At the lower end of a lift's column, one part has to stop the carriage, hold up the sheet cover's foot and carry a cord post. It sits on the column's rim. Lengths run from the screw's axis, heights from the rim, and depths from the column's end, which nothing may overhang. The rim has M4 threads at −63 and +48, 6 deep. The cover's inner face lies 22 high, with M3 screws at −80 and +56, 3.5 deep, and its edge is at +75. A bumper, 10 tall on an M4 stud, stands at 0, 8 high, and must meet the carriage 22 from the column's end. It can press with 415 N. The post, 6 across and tapped M3 in its end, stands at +68, 16.5 high, under a light side pull. 150 a year are needed.

All these points lie along one line, so a plain bar serves: 6061, milled from flat bar. Its 12 depth is what remains of the 22 after the 10 tall bumper. Its 22 height puts the top face under the cover. It runs from −86 to +74 and so ends just inside the cover's edge.

Two M4 screws go down through the full height, with their heads sunk 4.5 so that the cover lies flat. The bumper pushes 8 above the rim, which tips the bar about an edge 6 from the screws: 415 × 8 / 6 = 553 N, with 314 N of it on the nearer screw, well within an M4's grip.

The post stands in a 6.1 socket, 6 deep, which takes the side pull. A countersunk M3 from the end face holds it and leaves that face flush.

The model, in CadQuery:

```python
"""Cover bar.

x runs along the bar, with the screw's axis at 115; y runs up, with the rim at 91; z is the depth from the column's end.
Names in X, Y and Z follow the lift's axes, which are the bar's z, x and y.
"""

import cadquery as cq

PITCH = {2: 0.4, 2.5: 0.45, 3: 0.5, 4: 0.7, 5: 0.8, 6: 1}
CLEAR = {2: 2.4, 2.5: 2.9, 3: 3.4, 4: 4.5, 5: 5.5, 6: 6.6}
BLIND_THREAD = {2: 5, 3: 7, 4: 8, 5: 9.5, 6: 12}
SUNK_HEAD = {2: (4.48, 1.3), 2.5: (5.6, 1.5), 3: (6.72, 2), 4: (8.96, 2.5)}  # ISO 10642: across, key
COUNTERBORE = {3: (6.5, 3.5), 4: (8, 4.5), 5: (10, 5.5)}
SHEET = 1
DRILL_POINT = 0.3
COL_Z = 51  # middle plane of the column
COL_X = (1, 389)
COL_H = 80
RIM_Z = COL_Z + COL_H / 2
COVER_Z = (8, 114)
COVER_FOOT_SCREWS = [(4.5, 35), (4.5, 171)]
BAR_T, BAR_Y, BAR_SCREW_Y = 12, (29, 189), (52, 163)  # bar under the cover's foot
BUMPER_Z = 99
SCREW_Y = 115
POST_SEAT_D, POST_SEAT = 6.1, 6
POST_Y, POST_Z = 183, 107.5


def tap(m):
    """Blind threads; the tap drill goes three pitches deeper."""
    depth = BLIND_THREAD[m]
    d = m - PITCH[m]
    drilled = depth + 3 * PITCH[m]
    return (
        cq.Workplane("XY")
        .polyline([
            (0, 0),
            (m / 2, 0),
            (m / 2, -depth),
            (d / 2, -depth),
            (d / 2, -drilled),
            (0, -drilled - DRILL_POINT * d),
        ])
        .close()
        .revolve(360, (0, 0, 0), (0, 1, 0))
    )


top = COVER_Z[1] - SHEET
bar = (
    cq.Workplane("XY", origin=(BAR_Y[0], RIM_Z, 0))
    .box(BAR_Y[1] - BAR_Y[0], top - RIM_Z, BAR_T, centered=False)
    .copyWorkplane(cq.Workplane("ZX", origin=(0, top, 0)))
    .pushPoints([(BAR_T / 2, y) for y in BAR_SCREW_Y])
    .cboreHole(CLEAR[4], *COUNTERBORE[4])
)
for x, y in COVER_FOOT_SCREWS:
    bar = bar.cut(tap(3).translate((y, top, x - COL_X[0])))

bar = (
    bar.faces(">Z").workplane(origin=(SCREW_Y, BUMPER_Z, BAR_T))
    .hole(4)
    .faces(">Z").workplane(origin=(POST_Y, POST_Z, BAR_T))
    .hole(POST_SEAT_D, POST_SEAT)
    .faces("<Z").workplane(origin=(POST_Y, POST_Z, 0))
    .cskHole(CLEAR[3], SUNK_HEAD[3][0], 90)
)

result = bar
```
